Please design the spacer between a telescope's focuser hub and its motor plate. It also clamps the front edges of the four vanes that carry the hub.

Heights are from the vanes' front edges. The hub, 111.94 across, stands 4 mm proud of them. Each vane is 9.5 thick and has an M5 thread at 67 mm radius; its root reaches from 56 to 76. The motor plate lies at 60 and is bolted on with four M5 x 20 screws on a 102 circle at 45°, of which 12 mm reach past the plate. Inside, a cap 84 across moves ±6 mm with the focus, and its highest screw head comes to 33.

The motor pushes with up to 300 N, and the plate must stay square to the hub. The dome is open to night air. Ten a year.

A round hub, a round plate and a need for squareness point to turning. The part is cut from 6061 hollow bar, then drilled and anodised.

It is a tube of 112 outside and 92 inside, 60 high. The bore leaves 4 mm round the moving cap. The 10 mm wall takes the M5 threads on the 102 circle, tapped 14 deep for the 12 mm of screw.

At the foot, a flange 152 across and 10 thick covers the vane roots out to 76 mm and carries their four screws. A counterbore of 112, 4.3 deep, drops over the end of the hub. It centres the stand, and the extra 0.3 mm makes sure that the flange lands on the vanes and not on the hub.

300 N over the tube's 3,200 mm² is only 0.1 MPa, so threads and clearances set the wall, not strength.

The part in OpenSCAD (millimetres):

```openscad
// Motor stand. The vanes' front edges, the brief's zero, lie at z = 155.

$fn = 96;
eps = 0.01;

VANE_ROOT = 20;
HUB_D = 112;
HUB_TOP = 159;
STAND_SUNK = 4;
STAND_FLANGE = [152, 10];  // diameter, thickness
STAND_BORE = 92;
STAND_TOP = 215;
MOTOR_PLATE_T = 7.94;
VANE_TOP = HUB_TOP - STAND_SUNK;

// M5 screws
SCREW_D = 5;
SCREW_LENGTH = 20;
PITCH = 0.8;
CORE = 4.2;
CLEARANCE = 5.5;

VANE_SCREW_R = HUB_D / 2 + VANE_ROOT / 2 + 1;
MOTOR_PLATE_SCREW_R = (HUB_D + STAND_BORE) / 4;


// Places on a circle that face along +z
module axial(r, count, z, first = 0) {
    for (k = [0 : count - 1])
        rotate([0, 0, first + 360 * k / count])
            translate([r, 0, z])
                children();
}

// The holes go down from z = 0; z points out of the hole.
module drill_through(d, depth) {
    translate([0, 0, -depth - eps])
        cylinder(d = d, h = depth + 1 + eps);
}

module tap_blind(d, depth) {
    end = depth + ceil(2 * PITCH);
    rotate_extrude()
        polygon([
            [0, 1],
            [d / 2, 1],
            [d / 2, -depth],
            [CORE / 2, -depth],
            [CORE / 2, -end],
            [0, -end - 0.3 * CORE]
        ]);
}

module stand_body() {
    d = STAND_FLANGE[0];
    thick = STAND_FLANGE[1];
    rotate_extrude($fn = 360)
        polygon([
            [HUB_D / 2, VANE_TOP],
            [d / 2, VANE_TOP],
            [d / 2, VANE_TOP + thick],
            [HUB_D / 2, VANE_TOP + thick],
            [HUB_D / 2, STAND_TOP],
            [STAND_BORE / 2, STAND_TOP],
            [STAND_BORE / 2, HUB_TOP + 0.3],
            [HUB_D / 2, HUB_TOP + 0.3]
        ]);
}

difference() {
    stand_body();

    // Vane front screws
    axial(VANE_SCREW_R, 4, VANE_TOP + STAND_FLANGE[1])
        drill_through(CLEARANCE, STAND_FLANGE[1]);

    // Motor plate screws
    axial(MOTOR_PLATE_SCREW_R, 4, STAND_TOP, first = 45)
        tap_blind(SCREW_D, ceil(SCREW_LENGTH - MOTOR_PLATE_T + 1.5 * PITCH));
}
```
